The top of a drone motor's rotor links magnets, shaft and propeller. It turns at up to 4,600 rpm with 1.63 N m and 62 N of lift, in rain, from -20 to 45 °C.

Heights from the module's foot, on the rotor axis:

- Steel ring: 67 outside, 64.6 bore, z 34.6 to 46.6. It hangs from this part.
- Magnets: 28 inside the ring, 5.6 wide, 1.9 thick, tops at z 45. They need even spacing.
- Shaft: 5.99, from below z 45 up to its head at z 54.
- Upper bearing: inner ring's top at z 45; touch it only inside 8.4 diameter.
- Windings: up to z 46.7, radius 22.9 to 28.4. The stator is 60 across and ends at z 44.5.
- Propeller: sits at z 54 on two M3 screws, circle 18.

Air rising through the windings must be driven out here. 4,000 a year.

The ring's seat, the shaft's bore and the propeller's face have to run true, so they are turned from 6061-T6; pockets and vents are milled.

The ring is pressed on a 64.66 spigot. At -20 °C aluminium shrinks 0.03 more than steel here, which leaves half of the 0.06. The spigot runs on 3 mm below the magnets' tops, notched 28 times, 5.7 wide. The teeth left between the notches space the magnets and take their torque.

The shaft is pressed into a 5.97 bore, 9 long. A small nose, 8.4 across, meets the bearing's inner ring and clears its shield.

The room over the windings reaches z 48.3, 1.6 above them. Above it six vanes, 1.6 thick, fling the air out through 18 vents in the rim, under a 1.2 lid. The 24 mm hub carries the two M3 threads.

The model, in CadQuery:

```python
"""Rotor cap."""

import math
import cadquery as cq

SHAFT_D = 6
RING_SEAT_D = 8.4
SHAFT_PLAY, SHAFT_PRESS = 0.01, 0.02  # it slides through the bearings, and is tight in the cap
CAP_SEAT_D = SHAFT_D - SHAFT_PLAY - SHAFT_PRESS
BELL_D = 67
RING_BORE = 64.6
RING_Z = 34.6
RING_H = 12
POLES = 28
MAGNET_T = 1.9
MAGNET_W = 5.6
COMB_H, NOTCH_W, RING_PRESS = 3, MAGNET_W + 0.1, 0.06  # the cap's spigot runs on as teeth between the magnets, and is still tight at -30 C
CAP_Z, CAP_TOP, LID_T, CAP_EDGE, CAP_BORE = 45, 52, 1.2, 0.8, 62.6
VENTS, VENT_Z, VENT_H, VENT_CUTTER, VENT_PATH, VENT_SWING = 18, 47, 3.8, 10, 35.2, 1.1
VANES, VANE_T, VANE_Z, CAP_HUB_D, CAP_BOSS_D, NOSE_H = 6, 1.6, 48.3, 24, 12, 0.6
POCKET_R = 3.1
SEAT_D, SEAT_Z = 23, 54
HUB_PCD = 18


def tan(degrees):
    return math.tan(math.radians(degrees))


def level(z):
    return cq.Workplane("XY", origin=(0, 0, z))


def sector(r0, r1, count, web):
    """One of count openings between two radii, about the x axis, with webs between them and milled corners."""
    half = math.pi / count

    def corner(r, side):
        angle = half - math.asin(web / 2 / r)
        return r * math.cos(angle), side * r * math.sin(angle)

    return (
        level(VANE_Z)
        .moveTo(*corner(r0, -1))
        .lineTo(*corner(r1, -1))
        .threePointArc((r1, 0), corner(r1, 1))
        .lineTo(*corner(r0, 1))
        .threePointArc((r0, 0), corner(r0, -1))
        .close()
        .extrude(CAP_TOP - LID_T - VANE_Z)
        .edges("|Z")
        .fillet(POCKET_R)
    )


def cap_pocket():
    return sector(CAP_HUB_D / 2, CAP_BORE / 2 - 0.2, VANES, VANE_T)


def cap_profile():
    """The cap's outside, as (radius, z), from its spigot up."""
    spigot, foot, rim, c = (RING_BORE + RING_PRESS) / 2, CAP_Z - COMB_H, RING_Z + RING_H, 0.3
    return [(spigot - c, foot), (spigot, foot + c), (spigot, rim), (BELL_D / 2, rim), (BELL_D / 2, CAP_TOP - CAP_EDGE), (BELL_D / 2 - CAP_EDGE, CAP_TOP),
            (SEAT_D / 2, CAP_TOP), (SEAT_D / 2, SEAT_Z - c), (SEAT_D / 2 - c, SEAT_Z)]


def turned(points):
    return cq.Workplane("XZ").polyline(points).close().revolve(360, (0, 0, 0), (0, 1, 0))


bore, foot = CAP_SEAT_D / 2, CAP_Z - COMB_H
cap = turned([(bore, foot), *cap_profile(), (bore + 0.3, SEAT_Z), (bore, SEAT_Z - 0.3)])

# the room over the windings; the nose bears on the bearing's inner ring
cap = cap.cut(turned([
    (0, CAP_Z), (0, foot), (CAP_BORE / 2, foot), (CAP_BORE / 2, VANE_Z), (CAP_BOSS_D / 2, VANE_Z), (CAP_BOSS_D / 2, CAP_Z + NOSE_H),
    (RING_SEAT_D / 2, CAP_Z + NOSE_H), (RING_SEAT_D / 2, CAP_Z),
]))

# a notch spaces each magnet, and takes its torque
cap = cap.cut(level(CAP_Z).polarArray(CAP_BORE / 2, 0, 360, POLES).rect(2 * MAGNET_T, NOTCH_W).extrude(-COMB_H))

# pockets leave the fan's vanes
pocket = cap_pocket()
for i in range(VANES):
    cap = cap.cut(pocket.rotate((0, 0, 0), (0, 0, 1), i * 360 / VANES))

cap = cap.cut(
    level(VENT_Z)
    .polarArray(VENT_PATH, 0, 360, VENTS)
    .slot2D(2 * VENT_PATH * tan(VENT_SWING) + VENT_CUTTER, VENT_CUTTER, 90)
    .extrude(VENT_H)
)
cap = cap.cut(level(foot).polarArray(HUB_PCD / 2, 0, 360, 2).circle(1.5).extrude(SEAT_Z - foot + 1))

result = cap
```
